This carriage carries tools on a belt axis and reaches into the frame through a slit. Datum: middle of its foot; x along, z up.

- Base plate below: M8 threads at x ±97, ±134, ±171, y ±32; dowels at ±60, 28; grease outlet at 0, -43.5. A nipple is wanted on each side.
- Frame: room inside to y ±54 up to z 38.5, then a slit to ±41 up to z 43.
- Belt clamps: 76 wide, in line on a floor at z 15, reaching x ±249. There each has a heel 20 thick, which meets a buffer and so stands 1 proud of the carriage, and bolts on with four M8 at z 7.5, pitch 19, and pulls 10,500 N. The belt's back lies at z 29.6.
- On the belt, 60 x 8 steel plates, pressed down by M10 set screws at x ±231, y ±18.5.
- A cover strip 89 wide passes through at z 61.
- Tools: M8 T-nuts, rows 124 apart; centring rings of 16 at x ±40 and 12 at x ±124. Top below z 100.
- Each side: a plastic wiper 2 thick, z 38 to 77.5, held in a groove; two M8 at z 55, 144 apart, for a switching cam.
- Each end: a cap with lugs of 8 at x ±259, y ±62, screwed on from the T-slots. Plugs of 21 close the screw holes in the top.
- 300 a year.

Belt, strip, slit and T-nuts all run along x, so one extruded section in 6063 can hold them all. It is 160 wide and 80 high. Inside the frame it is a box 104 wide, joined to the top by a neck of 80 that clears the slit by 1 a side.

The box holds a tunnel 78 wide for the belt clamps, with a groove in its roof for the pressing plates. The strip's channel, 92 x 11.5, lies above. Between the two remain 21 mm of metal for the M10 threads.

Two clamps in line set the length. Their heels seat at ±249 in notches 19 deep at the ends, which makes 536. Each M8 there takes 2.6 kN of the straight pull, in a thread 18 deep. But the belt's cords run at z 28, well above the screws, and tip the clamp about the foot's lower edge. With no help from tunnel and pressing plate that makes 10,500 x 28 / 7.5 / 4 = 9,800 N a screw; an M8 of class 8.8 bears 21 kN.

The foot screws are reached from above through 13.5 mm holes, before belt and strip go in. The T-slots are widened at their ends to drop in nuts. Grease runs from a cross-hole between the nipples, down past the tunnel to the foot.

The part in CadQuery (millimetres):

```python
"""Carriage. Its origin is the middle of the foot."""

import math
import cadquery as cq

PITCH = {4: 0.7, 5: 0.8, 6: 1, 8: 1.25, 10: 1.5, 12: 1.75}
CORE = {4: 3.3, 5: 4.2, 6: 5, 8: 6.8, 10: 8.5, 12: 10.2}
CLEAR = {4: 4.5, 6: 6.6, 8: 9, 10: 11, 12: 13.5}
nipple_tapped = 9
lead_in = 0.5
t_slot = (10.2, 6.5, 17, 8.5)  # mouth, lip, width and height of the room: DIN 508 M8 T-nuts and DIN 557 M10 square nuts
dowel_d = 8
dowel_depth = 11
dowel_slot = 10
block_x = 134
axis_z = 81
belt_back = 3
pulley_r = 68.6  # over the tips; the cords run on a pitch circle of 140.06
belt_land_z = axis_z + pulley_r
carriage_l, carriage_w, carriage_z = 536, 160, 203
carriage_end = carriage_l / 2
carriage_slot_y, carriage_slot_bevel = 62, 2.2
nut_window = (25, 18, 7.5, 3.5)  # length, width, depth and corner: the T-slots are open at their ends, where the nuts drop in
plug_d = 21
plug_h = 6
plug_bevel = 0.3
plug_groove = (22.8, 1.6)
plug_pitch, plug_y = 37, 32
belt_screw_x, belt_screw_y = 231, 18.5
centring_holes = [(40, 16, 3.1), (124, 12, 2.1)]  # x, diameter and depth, for centring rings
cam_xs, cam_z, cam_thread = (170, 26), 178, 12  # M8 threads for a switching cam
nipple_z, nipple_recess_d, nipple_recess = 177, 14, 5
wiper_t = 2
wiper_zs = (161, 200.5)
wall_y = carriage_w / 2 - wiper_t
dovetail_z, dovetail, wiper_play = 189, (4, 6.5, 2.5), 0.2  # mouth, floor and depth of the wiper's groove
wing_z, neck_y, box_y, box_z = 167.5, 40, 52, 160  # neck and belt tunnel inside the frame
tunnel_y, tunnel_zs, foot_z = 39, (138, 153.2), 123
channel_y, channel_zs = 46, (182.5, 194)  # channel for the cover strip
access_d, foot_screw_z = 13.5, 129.5
gallery_d, riser_y, riser_d, slant, slant_z, slant_spot, slant_thread = 7, 43.5, 4, 45, 144.1, 2.5, 6.5  # grease passages
base_dowels = [(-60, 28), (60, 28)]
heel_x = 249
heel_notch = tunnel_zs[0] - foot_z + 1
heel_screws = 4
heel_screw_pitch = 19
heel_thread = 18
pressure_w = 60
pressure_t = 8
pressure_play = 0.5
pressure_roof_z = belt_land_z + belt_back + pressure_t + pressure_play
lug_x = 9
lug_h = 11.5
lug_pocket_w, lug_head, tapping_clear = 11, (7.5, 3.2), 4  # pockets for the end caps' lugs, whose screws are sunk in the T-slots' floors
BOTH = (-1, 1)


def grid(dx, dy, x=0, y=0):
    """The four corners of a hole pattern."""
    return [(x + i * dx / 2, y + j * dy / 2) for i in BOTH for j in BOTH]


foot_screws = [(s * block_x + k * plug_pitch, t * plug_y) for s in BOTH for k in (-1, 0, 1) for t in BOTH]
belt_screws = grid(2 * belt_screw_x, 2 * belt_screw_y)
heel_places = [((k - (heel_screws - 1) / 2) * heel_screw_pitch, (foot_z + tunnel_zs[0]) / 2) for k in range(heel_screws)]
lug_screws = grid(carriage_l - 2 * lug_x, 2 * carriage_slot_y)
slot_floor_z = carriage_z - t_slot[1] - t_slot[3]
slant_out = cq.Vector(0, -math.cos(math.radians(slant)), -math.sin(math.radians(slant)))
slant_mouth = cq.Vector(0, -box_y, slant_z - foot_z) - slant_out * slant_spot
slant_l = (nipple_z - 1.5 - slant_z) / math.sin(math.radians(slant)) - slant_spot
riser_l = slant_z + (box_y - riser_y) * math.tan(math.radians(slant)) - foot_z - 1


def level(z):
    """A plane that faces up at a height above the foot."""
    return cq.Plane((0, 0, z), (1, 0, 0), (0, 0, 1))


def holes(body, plane, points, *steps):
    """Stepped holes into the body, each step a diameter and a depth."""
    for d, depth in steps:
        body = body.cut(cq.Workplane(plane).pushPoints(points).circle(d / 2).extrude(-depth))
    return body


def countersinks(body, plane, points, d, mouth):
    """90 degree countersinks on holes of diameter d."""
    cone = cq.Solid.makeCone(mouth / 2, d / 2, (mouth - d) / 2, cq.Vector(0, 0, 0), cq.Vector(0, 0, -1))
    return body.cut(cq.Workplane(plane).pushPoints(points).eachpoint(lambda loc: cone.moved(loc), True))


def thread(d, depth):
    """The steps of a blind tapped hole."""
    return (d, depth), (CORE[d], depth + 3 * PITCH[d])


def outline(corners):
    """A wire through corners (u, v) or (u, v, radius)."""
    face = cq.Face.makeFromWires(cq.Wire.makePolygon([cq.Vector(c[0], c[1], 0) for c in corners], close=True))
    for radius in sorted({c[2] for c in corners if len(c) > 2}):
        spots = [c[:2] for c in corners if radius in c[2:]]
        face = face.fillet2D(radius, [v for v in face.Vertices() if any(math.dist((v.X, v.Y), s) < 1e-4 for s in spots)])
    return face.outerWire()


def mirrored(half):
    """A whole outline from its right half."""
    return [*half, *[(-c[0], *c[1:]) for c in reversed(half)]]


def slot(at, along, size, bevel=0):
    """The corners of a T-slot in an edge that runs anticlockwise."""
    mouth, lip, width, height = size
    rim = [(mouth / 2 + bevel, 0), (mouth / 2, bevel)] if bevel else [(mouth / 2, 0, 0.8)]
    half = [*rim, (mouth / 2, lip, 0.5), (width / 2, lip, 0.5), (width / 2, lip + height, 0.8)]
    return [(at[0] - u * along[0] - v * along[1], at[1] - u * along[1] + v * along[0], *r) for u, v, *r in mirrored(half)]


def dovetail_corners(play):
    mouth, floor, depth = dovetail
    return [
        (wall_y, dovetail_z - mouth / 2 + play),
        (wall_y - depth + play, dovetail_z - floor / 2 + 1.5 * play),
        (wall_y - depth + play, dovetail_z + floor / 2 - 1.5 * play),
        (wall_y, dovetail_z + mouth / 2 - play),
    ]


def carriage_section(stock=0.0):
    """The carriage as extruded, with any stock on its top and under its foot; heights count from the frame's underside, 123 below the foot."""
    edge, groove_y = carriage_w / 2, pressure_w / 2 + pressure_play
    top_slot = slot((carriage_slot_y, carriage_z + stock), (-1, 0), (t_slot[0], t_slot[1] + stock, *t_slot[2:]), carriage_slot_bevel + stock)
    rise, inward = slant_spot / -slant_out.z, 2 * slant_spot * -slant_out.y
    drill_face = [
        (box_y, slant_z - rise),
        (box_y - inward, slant_z - rise + inward * slant_out.z / slant_out.y, 0.5),
        (box_y, slant_z + rise),
    ]
    half = [
        (box_y - 1 - stock, foot_z - stock),
        (box_y, foot_z + 1),
        *drill_face,
        (box_y, box_z, 3),
        (neck_y, box_z, 1.5),
        (neck_y, wing_z, 1),
        (wall_y, wing_z, 0.5),
        *dovetail_corners(0),
        (wall_y, wiper_zs[1] + wiper_play),
        (edge, wiper_zs[1] + wiper_play),
        (edge, carriage_z - 1.2),
        (edge - 1.2 - stock, carriage_z + stock),
        *top_slot,
    ]
    tunnel = [
        (tunnel_y, tunnel_zs[0], 0.8),
        (tunnel_y, tunnel_zs[1], 1.5),
        (groove_y, tunnel_zs[1], 0.8),
        (groove_y, pressure_roof_z, 0.8),
    ]
    channel = [(channel_y, z, 1) for z in channel_zs]
    return (
        cq.Sketch()
        .face(outline(mirrored(half)))
        .face(outline(mirrored(tunnel)), mode="s")
        .face(outline(mirrored(channel)), mode="s")
    )


top = carriage_z - foot_z
top_face = level(top)
foot_face = cq.Plane((0, 0, 0), (1, 0, 0), (0, 0, -1))  # its y runs along -y

carriage = (
    cq.Workplane("YZ", origin=(-carriage_end, 0, -foot_z))
    .placeSketch(carriage_section())
    .extrude(carriage_l)
)
carriage = holes(carriage, top_face, foot_screws, (plug_d, plug_h), (access_d, carriage_z - foot_screw_z), (CLEAR[8], top))
carriage = holes(carriage, top_face, belt_screws, (plug_d, plug_h), (access_d, carriage_z - channel_zs[0]), (10, carriage_z - pressure_roof_z))
carriage = countersinks(carriage, top_face, foot_screws + belt_screws, plug_d, plug_d + 2 * plug_bevel)
carriage = holes(carriage, level(top - plug_h + plug_groove[1]), foot_screws + belt_screws, plug_groove)
for x, d, depth in centring_holes:
    carriage = holes(carriage, top_face, [(s * x, 0) for s in BOTH], (d, depth))

nut_windows = (
    cq.Workplane(top_face)
    .pushPoints(grid(carriage_l, 2 * carriage_slot_y))
    .rect(2 * nut_window[0], nut_window[1])
    .extrude(-nut_window[2])
    .edges("|Z")
    .fillet(nut_window[3])
)
lug_pockets = (
    cq.Workplane(level(wing_z - foot_z))
    .pushPoints(grid(carriage_l, 2 * carriage_slot_y))
    .slot2D(2 * lug_x + lug_pocket_w, lug_pocket_w)
    .extrude(lug_h)
)
carriage = carriage.cut(nut_windows).cut(lug_pockets)
carriage = holes(carriage, level(slot_floor_z - foot_z), lug_screws, lug_head, (tapping_clear, slot_floor_z - wing_z))

# The loose side of two dowels: a hole that locates, and a slot that clocks
locating, clocking = [(x, -y) for x, y in base_dowels]
carriage = holes(carriage, foot_face, [locating], (dowel_d, dowel_depth), (dowel_d - 0.2, dowel_depth + 1))
carriage = countersinks(carriage, foot_face, [locating], dowel_d, dowel_d + 2 * lead_in)
carriage = holes(carriage, foot_face, [clocking], (dowel_d - 0.2, dowel_depth + 1))
for over, depth, taper in ((2 * lead_in, lead_in, 45), (0, dowel_depth, 0)):
    carriage = carriage.cut(
        cq.Workplane("XY", origin=(*base_dowels[1], 0))
        .slot2D(dowel_slot + over, dowel_d + over)
        .extrude(depth, taper=taper)
    )

carriage = carriage.cut(
    cq.Workplane("XY")
    .pushPoints([(s * carriage_end, 0) for s in BOTH])
    .rect(2 * (carriage_end - heel_x), 2 * box_y)
    .extrude(heel_notch)
)
for s in BOTH:
    heel_face = cq.Plane((s * heel_x, 0, -foot_z), (0, s, 0), (s, 0, 0))
    side_face = cq.Plane((0, s * wall_y, -foot_z), (-s, 0, 0), (0, s, 0))
    carriage = holes(carriage, heel_face, heel_places, *thread(8, heel_thread))
    carriage = holes(carriage, side_face, [(-x, cam_z) for x in cam_xs], *thread(8, cam_thread))
    carriage = holes(carriage, side_face, [(0, nipple_z)], (nipple_recess_d, nipple_recess), (8, nipple_recess + nipple_tapped), (gallery_d, wall_y))

# Grease runs from the gallery between the nipples past the belt and down to the foot
carriage = holes(carriage, cq.Plane(slant_mouth, (1, 0, 0), slant_out), [(0, 0)], (5, slant_thread), (CORE[5], slant_l))
carriage = holes(carriage, foot_face, [(0, riser_y)], (riser_d, riser_l))

result = carriage
```
